A machine's control panel swings on two pivots, one above and one below. Its cables must come in through the lower pivot, so that they twist instead of being dragged. This part is that pivot.

Heights are counted down from the panel's underside, on the pivot axis.
- Panel: a box of 2 mm steel sheet. The pivot belongs to the box and turns with it.
- Washer: 4 mm thick, 36.5 mm bore, between box and bracket. It carries the panel's weight.
- Bracket: a 36 mm bore that starts at 4 mm. The cables enter it from the side through a cross hole whose top is at 28 mm.
- Cables: a bundle of about 14 mm, twisted through 112 degrees.
- Side load: allow 20 kg with its centre 240 mm off the axis and the pivots 600 mm apart, so 200 × 240/600 = 80 N.
- Indoors, moved by hand several times a day. One per machine, 20 a year.

A flanged tube gives the panel a journal and the cables a way through its middle. The bore is 28 mm, twice the bundle, so the cables can twist without binding. Its ends have 1 mm chamfers to spare their jackets.

The journal is 35.92 mm in diameter and runs in the 36 mm bore with 0.08 mm of play. It reaches 24 mm below the panel. After the washer, 20 mm of it sit in the bracket, and it ends 4 mm above the cross hole, where the cables turn upward. The wall is 4 mm, ample for 80 N.

The flange, 44 mm across and 8 mm thick, lies on the inside of the box's sheet. The sleeve is put in from above, can't drop through, and has an edge to weld.

I turn it from S235 because it has to be welded to the steel box. At this load and slow hand movement it needs no hardening.

The model, in FreeCAD:

```python
"""Pivot sleeve."""

import FreeCAD as App
import Part
from FreeCAD import Vector

PLAY = 0.04
LID_T = 2
SLEEVE = (28, 36, 24)
SLEEVE_FLANGE = (44, 8)


def turned(start, outside, bore, edge=1):
    """A stepped round about z with its outer corners chamfered; bore is a diameter."""
    (flange_d, shoulder), (journal_d, end) = outside
    flange = Part.makeCylinder(flange_d / 2, shoulder - start, Vector(0, 0, start))
    journal = Part.makeCylinder(journal_d / 2, end - shoulder, Vector(0, 0, shoulder))
    hole = Part.makeCylinder(bore / 2, end - start + 2, Vector(0, 0, start - 1))
    body = flange.fuse(journal).cut(hole).removeSplitter()

    # every rim but the inside corner where the journal meets the flange
    rims = [
        e for e in body.Edges
        if isinstance(e.Curve, Part.Circle)
        and (abs(e.Curve.Center.z - shoulder) > 1e-4 or e.Curve.Radius > flange_d / 2 - 1e-4)
    ]
    return body.makeChamfer(edge, rims)


(bore, journal, length), (flange_d, flange_t) = SLEEVE, SLEEVE_FLANGE
sleeve = turned(-LID_T - flange_t, [(flange_d, -LID_T), (journal - 2 * PLAY, length)], bore)

result = sleeve
Part.show(result)
```
